- Stops a cabinet door at 95° before it strikes its frame. One works at the top of the door and one at the bottom.
- One end turns on a screw in the door; a fixed pin in the cabinet guides the rest. Both have shoulders 6 mm across and 1.6 mm long.
- The distance from door screw to pin is 39.7 mm with the door shut and 254.9 mm at 95°.
- With the door shut there is room for 280 mm from the door screw, in line with the pin.
- A 50 N shove at the open door's edge pulls with 180 N. One stay may have to take all of it.
- Must move freely and not rust indoors. 400 a year.

A flat slotted strip does this with no moving parts of its own: the pin slides along the slot and its end stops the door. It is laser-cut from 1.2 mm DC01 and zinc plated. On the 1.6 mm shoulders that leaves 0.4 mm of play, so tight screws don't clamp it.

The slot is 6.3 mm wide for the 6 mm pin. Its outer end is placed so that the pin touches at 254.9 mm. The inner end runs 5 mm past the shut position, so the stay never keeps the door from closing. The door screw's hole is 6.25 mm.

The strip is 14 mm wide, which leaves 3.85 mm on each side of the slot. The worst pull gives 180 / (2 × 3.85 × 1.2) = 19 MPa there. Beyond the slot's end 6.8 mm of metal takes the blow. It reaches 265 mm from the door screw, inside the room given.

The model, in build123d:

```python
"""Door stay."""

import math
from build123d import *

DECK_W = 370
CABINET_W = DECK_W
SHEET = 1.2
FRAME = 9
SHOULDER_D = 6
PIVOT_HOLE = 6.25
DOOR_GAP = 2
DOOR_D = 20
DOOR_SWING = 95
DOOR_W = CABINET_W - 2 * (FRAME + DOOR_GAP)
DOOR_PIVOT = (DOOR_W / 2 - DOOR_D / 2, DOOR_D / 2)
STAY_REACH, STAY_PIN, STAY_W, STAY_SLOT = 170, (20, 40), 14, 6.3  # from the door's pivot; in the cabinet
STAY_PIVOT = (DOOR_PIVOT[0] - STAY_REACH, DOOR_PIVOT[1])
STAY_OPEN = (DOOR_PIVOT[0] - STAY_REACH * math.cos(math.radians(DOOR_SWING)), DOOR_PIVOT[1] - STAY_REACH * math.sin(math.radians(DOOR_SWING)))

shut, open_ = math.dist(STAY_PIVOT, STAY_PIN) - 5, math.dist(STAY_OPEN, STAY_PIN) - (STAY_SLOT - SHOULDER_D) / 2
with BuildPart() as stay:
    with BuildSketch():
        SlotCenterPoint(((open_ + 3) / 2, 0), (0, 0), STAY_W)
        SlotCenterPoint(((shut + open_) / 2, 0), (shut, 0), STAY_SLOT, mode=Mode.SUBTRACT)
        Circle(PIVOT_HOLE / 2, mode=Mode.SUBTRACT)
    extrude(amount=SHEET)

result = stay.part
```
